Please design the outer half of a two-part drive wheel for a small robot's link track; 6,000 are needed each year. Take z = 0 at the joint face, positive outward.

A metal coupling comes through from behind. Its 8 mm spigot, 7 mm across the flat, ends at z 4.5, and a 5.6 mm nose goes on to z 7. An M3 cap screw with a 9 mm washer closes on that nose. The inner half has a flat face of 14.5 mm radius with three holes, 2.7 mm wide and 2 mm deep, on an 11 mm radius, one in line with the flat. The two halves must stay in step.

The track wraps a little over half of the wheel, twenty links to a full turn, with its pins on a 26.5 mm radius, one pin in line with the flat. Around each pin is a round lug of 1.7 mm radius, from z 15.8 to 20.5, and you drive on these. Between z 8.3 and 10.9 the links' guide horns reach in to a 20 mm radius, and the wheel must clear them. Nothing may stand beyond z 20.5. The torque reaches 0.2 N m, and a wheel may carry 19 N.

At stall the track pulls 0.2 / 0.0265 = 7.5 N, which ABS carries easily, so the half is moulded in ABS.

The tooth ring is 2.6 mm thick and ends at z 19.7, so the lugs stand 0.8 mm proud of it and take side knocks first. Its gaps seat the lugs at 24.8 mm, and the blunt teeth rise to 28.3 mm.

Ten deep spokes, one to every two teeth, join the rim to the hub. They are 2.1 mm thick at the front and have 2 degrees of draft, and the mould's halves can meet along their backs.

The hub has a 12 mm well whose floor is level with the coupling's nose at z 7. The washer seats there, and the screw's head lies 4.7 mm below the hub's face. The hub is cored from behind, which keeps most of its walls near 2 mm. Three 2.6 mm pegs enter the inner half and hold the two rings in step.

CAD program (build123d, mm):

```python
"""Outer sprocket. z = 0 at the waist, +z outward."""

import math
from build123d import *

UP = (Align.CENTER, Align.CENTER, Align.MIN)
DOWN = (Align.CENTER, Align.CENTER, Align.MAX)
PITCH = 8.3
TRACK_W = 45
TRACK_X = 66                                  # middle of a track
TRACK_EDGE = TRACK_X + TRACK_W / 2
BARREL_R = 1.7
TEETH, SPOKES = 20, 10                        # two teeth to a spoke
PITCH_R = PITCH / 2 / math.sin(math.pi / TEETH)
TIP_R, TIP_ROUND, FLANK, RING_T = 28.3, 1.3, 22, 2.6             # the outer ring's blunt teeth
TAPER_R, TOOTH_TAPER = 25, 0.7                # the teeth thin a little toward their tips, and steer the links onto the wheel
LUG_PROUD = 0.8                               # beyond the outer ring's face
WAIST_X, WAIST_R = TRACK_X + 2, 14.5          # where the sprocket's halves meet
OUTER_RING_Z = TRACK_EDGE - LUG_PROUD - WAIST_X
RIM_BORE_R, RIM_STEP_R, RING_R, RIM_STEP, RIM_DEPTH = 18.6, 21, 23.6, 0.6, 5   # the rim falls in two steps from the tooth ring to its bore
SPOKE_T, SPOKE_ROUND, SPOKE_DRAFT = 2.1, 0.6, 2
HUB_R, HUB_FACE_R, HUB_BORE, HUB_Z = 11.5, 9.5, 12, OUTER_RING_Z - 4.2
SOCKET_DEPTH = 5
SOCKET_PLAY = 0.1
SOCKET_DRAFT = 0.55
WHEEL_WALL = 2
PEGS = 3
PEG_R = 11
PEG_D = 2.6
PEG_L = 1.8
STUB_D = 8
STUB_FLAT = 7
NOSE_HOLE = 5.8


def polar(radius, degrees):
    return radius * math.cos(math.radians(degrees)), radius * math.sin(math.radians(degrees))


def toothed_ring(z, bore_r, root_r, tip_r, tip_round, flank, face_taper, lag=0):
    """A sprocket ring from z up, with straight flanks and round tips; a gap lies on +x, but for the lag in degrees."""
    centre, foot = tip_r - tip_round, root_r - 1
    touch = Vector(centre, 0) + Vector(polar(tip_round, 90 - flank))
    half_foot = touch.Y + (touch.X - foot) * math.tan(math.radians(flank))
    with BuildSketch(mode=Mode.PRIVATE) as tooth:
        with BuildLine():
            ThreePointArc((touch.X, -touch.Y), (tip_r, 0), touch)
            Polyline(touch, (foot, half_foot), (foot, -half_foot), (touch.X, -touch.Y))
        make_face()
    with BuildPart() as ring:
        with BuildSketch(Plane.XY.offset(z)):
            Circle(root_r)
            with PolarLocations(0, TEETH, 180 / TEETH + lag):
                add(tooth.sketch)
        extrude(amount=RING_T)
        with BuildSketch(Plane.XZ), Locations((0, z)):
            Polygon((bore_r, 0), (TAPER_R, 0), (tip_r + 0.1, TOOTH_TAPER), (tip_r + 0.1, RING_T - face_taper), (TAPER_R, RING_T), (bore_r, RING_T), align=None)
        revolve(axis=Axis.Z, mode=Mode.INTERSECT)
    return ring.part


def flatted(diameter, across):
    """A round with one flat, on +x."""
    with BuildSketch() as section:
        Circle(diameter / 2)
        with Locations((across - diameter / 2, 0)):
            Rectangle(diameter, diameter, align=(Align.MIN, Align.CENTER), mode=Mode.SUBTRACT)
    return section.sketch


RIM_Z, RIM_TOP = OUTER_RING_Z - RIM_DEPTH, OUTER_RING_Z - 2 * RIM_STEP
SPOKE_BACK = [(WAIST_R, WHEEL_WALL), (16, 9), (RIM_BORE_R, RIM_Z)]
SPOKE_FRONT = [(HUB_R - 1.2, HUB_Z - 2.4), (13.5, RIM_TOP - 1.6), (RIM_BORE_R + 1, RIM_TOP - 0.1)]


def spokes():
    """Deep webs left from a bell; their rounded fronts arch from the rim down to the hub."""
    with BuildPart() as webs:
        with BuildSketch(Plane.XZ):
            with BuildLine():
                ThreePointArc(*SPOKE_BACK)
                ThreePointArc(*SPOKE_FRONT)
                Polyline(SPOKE_BACK[0], (WAIST_R - 1, 1), (SPOKE_FRONT[0][0], 1), SPOKE_FRONT[0])
                Polyline(SPOKE_BACK[2], (SPOKE_FRONT[2][0], RIM_Z + 0.5), SPOKE_FRONT[2])
            make_face()
        revolve(axis=Axis.Z)
        with BuildPart(mode=Mode.INTERSECT):
            for k in range(SPOKES):
                with BuildSketch(Plane.YZ.rotated((0, 0, (k + 0.25) * 360 / SPOKES)).offset(HUB_FACE_R)):
                    Trapezoid(SPOKE_T + 2 * RIM_TOP * math.tan(math.radians(SPOKE_DRAFT)), RIM_TOP + 1, 90 - SPOKE_DRAFT, align=(Align.CENTER, Align.MIN))
                extrude(amount=RING_R)
        fronts = webs.faces().sort_by(Axis.Z)[-SPOKES:]
        fillet([edge for front in fronts for edge in front.edges().sort_by(SortBy.LENGTH)[-2:]], SPOKE_ROUND)
    return webs.part


ring_z, floor_z, step_z = OUTER_RING_Z - RING_T, SOCKET_DEPTH + WHEEL_WALL, OUTER_RING_Z - RIM_STEP
with BuildPart() as sprocket:
    with BuildSketch(Plane.XZ) as hub:  # cored from the waist
        Polygon((NOSE_HOLE / 2, 0), (5.8, 0), (5.9, SOCKET_DEPTH), (7.4, SOCKET_DEPTH), (7.7, HUB_Z - WHEEL_WALL), (9.3, HUB_Z - WHEEL_WALL), (9.6, 0),
                (WAIST_R, 0), (WAIST_R, WHEEL_WALL), (HUB_R + 0.25, WHEEL_WALL), (HUB_R, HUB_Z - 0.3), (HUB_FACE_R, HUB_Z - 0.3), (HUB_FACE_R, HUB_Z),
                (HUB_BORE / 2, HUB_Z), (HUB_BORE / 2 - 0.2, floor_z), (NOSE_HOLE / 2, floor_z), align=None)  # inside
        fillet(hub.vertices().sort_by_distance((HUB_R, HUB_Z, 0))[0], 0.6)
    revolve(axis=Axis.Z)
    with BuildSketch(Plane.XZ):  # stepped rim
        Polygon((RIM_BORE_R, RIM_Z), (RIM_STEP_R, RIM_Z), (RIM_STEP_R + 0.6, ring_z), (RING_R, ring_z), (RING_R, step_z), (RIM_STEP_R + 0.2, step_z), (RIM_STEP_R, RIM_TOP),
                (RIM_BORE_R + 0.1, RIM_TOP), align=None)
    revolve(axis=Axis.Z)
    add(toothed_ring(ring_z, RING_R, PITCH_R - BARREL_R, TIP_R, TIP_ROUND, FLANK, 0))
    add(spokes())
    with Locations((0, 0, step_z)), PolarLocations((RIM_STEP_R + RING_R) / 2, TEETH, 180 / TEETH):  # imitated bolts
        Cylinder(0.5, 0.3, align=UP)
    extrude(Pos(0, 0, SOCKET_DEPTH) * flatted(STUB_D + SOCKET_PLAY, STUB_FLAT + SOCKET_PLAY), amount=SOCKET_DEPTH, dir=(0, 0, -1), taper=-SOCKET_DRAFT, mode=Mode.SUBTRACT)
    Cone(STUB_D / 2 + 0.5, STUB_D / 2 - 1.1, 1.6, align=UP, mode=Mode.SUBTRACT)  # lead-in
    with PolarLocations(PEG_R, PEGS):
        Cylinder(PEG_D / 2, PEG_L, align=DOWN)
    chamfer(sprocket.edges().group_by(Axis.Z)[0], 0.4)

result = sprocket.part
```
